Behind the main beam of a cutting gantry, a cable chain lies on a cross member and follows the carriage. Please design that member.

It spans two 10 mm end plates whose inner faces are 1742 mm apart and outer faces 1762. Each plate offers a level shoulder, 30 mm long fore and aft, from 25 ahead of the member's centreline to 5 behind it. The member rests there.

The chain's fixed end is a sheet shoe on the member's top. Two M5 screws on the centreline hold it, 59 and 81 mm left of the gantry's middle, with lock nuts below that must be reachable with a socket.

Chain and hoses weigh up to 5 kg. A sag of 5 mm does no harm. One per machine, 60 a year.

Stiffness decides the section, and the limit is generous. A 40 x 20 x 2 tube lying flat has a second moment of 13,400 mm⁴. With all 50 N in mid-span it sags 50 x 1742³ / (48 x 210,000 x 13,400) = 2.0 mm, even with its ends taken as free to turn.

The tube is sawn from S235 to 1762 mm, flush with the outer faces of the end plates, so it rests on their full thickness and is welded there.

The two screw holes are 5.5 mm in the upper wall. A nut inside a closed tube can't be held, so the lower wall has a 16 mm hole under each screw that passes the lock nut and its socket. The screws are 22 mm apart, which leaves 6 mm of wall between the two access holes.

CAD program (OpenSCAD, mm):

```openscad
// Chain tube. The chain shoe's nuts go in through the lower wall.
//
// It is drawn along z about the gantry's middle, with left at -z and its top at +y.

$fn = 96;

CLEAR_5 = 5.5;
HEAVY_PLATE = 10;
FLAT_TUBE = [40, 20, 2];
CHEEK_X = 871;
SHELF_ACCESS = 16;
CHEEK_OUT = CHEEK_X + HEAVY_PLATE;
LINK_PITCH = 70;
SHOE_SCREWS = [14, 36];
Y_CHAIN_START = -115;
eps = 0.1;

SHELF_HOLES = [for (x = SHOE_SCREWS) Y_CHAIN_START + LINK_PITCH - x];

module rounded_rectangle(width, height, r) {
    offset(r = r)
        square([width - 2 * r, height - 2 * r], center = true);
}

// A tube along z about its middle.
module sawn_tube(tube, length) {
    width = tube[0];
    height = tube[1];
    wall = tube[2];
    linear_extrude(height = length, center = true)
        difference() {
            rounded_rectangle(width, height, 2 * wall);
            rounded_rectangle(width - 2 * wall, height - 2 * wall, wall);
        }
}

difference() {
    sawn_tube(FLAT_TUBE, 2 * CHEEK_OUT);
    for (z = SHELF_HOLES)
        translate([0, 0, z])
            rotate([90, 0, 0]) {
                cylinder(d = CLEAR_5, h = FLAT_TUBE[1] + 2 * eps, center = true);
                cylinder(d = SHELF_ACCESS, h = FLAT_TUBE[1]);
            }
}
```
